The carriage turns a ball nut's motion into plunger motion. Datum: screw axis, x = 0 at the nut flange's seat.

- Nut: body 14 mm across, 12 mm long; four M3 screws at y = ±5.25, z = ±9.09, reaching 6 mm in. It must be free to centre itself.
- Two guide blocks, 17 mm wide, centred at x = 7.5, y = ±17.5; mounting faces at z = 21.5, M2 threads on 8 x 12 mm. Their inner edges need a locating face.
- Plunger: M3 screw on the axis z = 42, pressing on a face at x = 15.
- A plate with a slot 16 mm wide lies at z = 28.5 to 34.5; there, stay within x = 0 to 15.
- Light beams at z = −20.9 in 3.1 mm gaps, open down to z = −26.5; the sensors reach up to z = −18.3. They are cut between x = 2.5 and 15.
- Front stop: a 20 mm coupling face meets x = 15 round the axis.
- Loads: 60 N at the plunger; 442 N at the stop, and also at the plunger if the motor stalls on a shut line whose relief valve fails.
- 500 a year.

Nut, guides, plunger and beam flag all need fixed positions relative to each other, so they are one piece, milled from 6061-T6 plate and anodised. Outline, nut bore and plunger hole are cut in one set-up; both block seats in another.

The body is 15 mm thick. Just above the crossbar the arm is 10 x 15 mm, and 60 N at 19 mm gives 60 x 19 / 375 = 3 MPa; a stall's 442 N gives 22 MPa, and 6061-T6 yields at about 240. Higher up it steps to 10 mm thick through a 5 mm radius, which makes room for the plunger screw's head.

The crossbar is 52 x 5 mm. A stall's 442 N at the plunger twists each half of it with 442 x 42 / 2 = 9280 N mm. On its section of 15 x 5 mm that is 9280 / (0.267 x 15 x 5²) = 93 MPa of shear, and 6061-T6 yields at about 140. A ledge 18 mm wide and 1.5 mm high stands between the seats and locates both blocks. The nut bore is 14.4 mm, so the nut can float 0.2 mm before its screws are tightened. The housing's front face, round that bore, is the stop.

The flag is a fin 1.5 mm thick, 0.8 mm clear on each side in the gaps, and reaches 1.6 mm below the beams.

The part in build123d (millimetres):

```python
"""Carriage. Flag, nut housing, crossbar and pusher arm in one; the origin is on the screw axis, at the nut's flange."""

import math
from build123d import *

LEAD_IN = 0.3
DRILL_ANGLE = 140
M2_CLEAR = 2.4
M2_CBORE = 4.2
M2_HEAD_H = 2
M3 = 3
M3_PITCH = 0.5
M3_CLEAR = 3.4
TAP_RUN_OUT = 1.5                                        # drilled below a blind thread
PLATE_T = 5
UPRIGHT_H = 50
TOP_T = 6
SCREW_RISE = 21.5                                        # screw axis over the bottom plate
SYRINGE_RISE = 7.5                                       # syringe axis over the top plate
SENSOR_EAR_T = 2.6
BOARD_T = 1.6
SOCKET_H = 6
Z_BOARD = SOCKET_H
Z_BOTTOM = Z_BOARD + BOARD_T + SENSOR_EAR_T
Z_SILL = Z_BOTTOM + PLATE_T
Z_SCREW = Z_SILL + SCREW_RISE
Z_ROOF = Z_SILL + UPRIGHT_H
Z_DECK = Z_ROOF + TOP_T
Z_SYRINGE = Z_DECK + SYRINGE_RISE
RAIL_Y = 17.5
RAIL_SINK = 1
GUIDE_H = 8
BLOCK_W = 17
BLOCK_HOLE_PITCH = (8, 12)
NUT_D = 14
NUT_PCD, NUT_HOLE_ANGLE, NUT_TAP_DEPTH = 21, 30, 8
NUT_BORE_D = NUT_D + M3_CLEAR - M3                       # floats as far as the flange does on its screws
CARRIAGE_T = 15
CARRIAGE_R = 2
CARRIAGE_BEVEL = 0.4
BAR_W, BAR_T = 2 * RAIL_Y + BLOCK_W, 5
BAR_TOP = Z_ROOF + RAIL_SINK - GUIDE_H - Z_SCREW
LEDGE_H = 1.5
NECK_W, HOUSING_W, HOUSING_TOP, HOUSING_DROP, SHOULDER_R = 12, 18, 11, 14.5, 0.8
FLAG_T, FLAG_L, FLAG_DROP = 1.5, 12.5, 22.5              # reaches 1.6 below the middle of the beams
ARM_W, ARM_T, ARM_REACH = 10, 10, Z_SYRINGE - Z_SCREW
ARM_STEP = CARRIAGE_T - ARM_T                            # also the radius that blends it
ARM_BLEND_Z = ARM_REACH - ARM_W / 2


def both_sides(xs, y):
    return [(x, side * y) for x in xs for side in (-1, 1)]


def grid(a, b):
    return both_sides((-a / 2, a / 2), b / 2)


def mirrored(half):
    return half + [(-u, v, r) for u, v, r in reversed(half)]


BLOCK_SCREWS = [(CARRIAGE_T / 2 + x, side * RAIL_Y + y) for side in (-1, 1) for x, y in grid(*BLOCK_HOLE_PITCH)]
NUT_HOLES = grid(NUT_PCD * math.sin(math.radians(NUT_HOLE_ANGLE)), NUT_PCD * math.cos(math.radians(NUT_HOLE_ANGLE)))
CARRIAGE_OUTLINE = mirrored([
    (FLAG_T / 2, -FLAG_DROP, 0), (FLAG_T / 2, -HOUSING_DROP, CARRIAGE_R),
    (HOUSING_W / 2, -HOUSING_DROP, CARRIAGE_R), (HOUSING_W / 2, HOUSING_TOP, SHOULDER_R),
    (NECK_W / 2, HOUSING_TOP, CARRIAGE_R), (NECK_W / 2, BAR_TOP - BAR_T, CARRIAGE_R),
    (BAR_W / 2, BAR_TOP - BAR_T, 0), (BAR_W / 2, BAR_TOP + LEDGE_H, 0),
    (ARM_W / 2, BAR_TOP + LEDGE_H, CARRIAGE_R), (ARM_W / 2, ARM_REACH, 0)])
UP = (0, 0, 1)
DOWN = (0, 0, -1)
AHEAD = (1, 0, 0)
BACK = (-1, 0, 0)
ON_FACE = (Align.CENTER, Align.CENTER, Align.MIN)
UNDER_FACE = (Align.CENTER, Align.CENTER, Align.MAX)


def on_level(z, points, way=UP):
    """Places on a level face that looks the given way."""
    return [Location(Plane((x, y, z), x_dir=AHEAD, z_dir=way)) for x, y in points]


def on_station(x, points, way=AHEAD, z=0):
    """Places on a face across the screw axis that looks the given way."""
    return [Location(Plane((x, u, z + v), x_dir=(0, 1, 0), z_dir=way)) for u, v in points]


def point_length(d):
    return d / 2 / math.tan(math.radians(DRILL_ANGLE / 2))


def chamfered_hole(d, depth):
    CounterSinkHole(d / 2, d / 2 + LEAD_IN, depth, 90)


def drilled_hole(d, depth):
    Hole(d / 2, depth)
    with Locations((0, 0, -depth)):
        Cone(0, d / 2, point_length(d), align=UNDER_FACE, mode=Mode.SUBTRACT)


def tapped_hole(depth):
    chamfered_hole(M3, depth)
    drilled_hole(M3 - M3_PITCH, depth + TAP_RUN_OUT)


def outline(corners):
    with BuildSketch() as sketch:
        Polygon(*[(u, v) for u, v, _ in corners], align=None)
        for u, v, r in corners:
            if r:
                fillet(sketch.vertices().sort_by_distance((u, v, 0))[0], r)
    return sketch.sketch


def half_section(*points, plane=Plane.XY):
    """The half section of a round piece, from (place along the axis, diameter)."""
    with BuildSketch(plane) as sketch:
        Polygon(*[(x, d / 2) for x, d in points], align=None)
    return sketch.sketch


def rims(part, axis):
    """The outer edges of a piece's two end faces."""
    faces = part.faces().sort_by(axis)
    return faces[0].outer_wire().edges() + faces[-1].outer_wire().edges()


with BuildPart() as carriage:
    with BuildSketch(Plane.YZ):
        add(outline(CARRIAGE_OUTLINE))
        with Locations((0, ARM_REACH)):
            Circle(ARM_W / 2)
    extrude(amount=CARRIAGE_T)
    chamfer(rims(carriage, Axis.X), CARRIAGE_BEVEL)
    with Locations(*on_level(BAR_TOP, both_sides([CARRIAGE_T / 2], RAIL_Y))):
        Box(CARRIAGE_T, BLOCK_W, LEDGE_H, align=ON_FACE, mode=Mode.SUBTRACT)  # seats of the MGN7C blocks
    with BuildSketch(Plane.XZ):
        with Locations((-ARM_STEP, ARM_BLEND_Z - ARM_STEP)):
            RectangleRounded(4 * ARM_STEP, 3 * ARM_W, ARM_STEP, align=(Align.CENTER, Align.MIN))
        with Locations((0, -HOUSING_DROP - CARRIAGE_R)):
            Rectangle(CARRIAGE_T - FLAG_L, FLAG_DROP, align=(Align.MIN, Align.MAX))
    extrude(amount=ARM_W, both=True, mode=Mode.SUBTRACT)
    bevel = half_section((ARM_STEP, ARM_W - 2 * CARRIAGE_BEVEL), (ARM_STEP, ARM_W + 2 * CARRIAGE_BEVEL), (ARM_STEP + 2 * CARRIAGE_BEVEL, ARM_W + 2 * CARRIAGE_BEVEL),
                         plane=Plane.XY.offset(ARM_REACH))
    revolve(bevel, Axis((0, 0, ARM_REACH), AHEAD), 180, mode=Mode.SUBTRACT)  # round the back of the arm's head
    with Locations(*on_station(0, [(0, 0)], BACK)):
        chamfered_hole(NUT_BORE_D, CARRIAGE_T)       # the nut centres itself on the screw in this play
    with Locations(*on_station(0, NUT_HOLES, BACK)):
        tapped_hole(NUT_TAP_DEPTH)
    with Locations(*on_station(ARM_STEP, [(0, ARM_REACH)], BACK)):
        Hole(M3_CLEAR / 2)
    with Locations(*on_level(BAR_TOP - BAR_T, BLOCK_SCREWS, DOWN)):
        CounterBoreHole(M2_CLEAR / 2, M2_CBORE / 2, M2_HEAD_H, BAR_T)

result = carriage.part
```
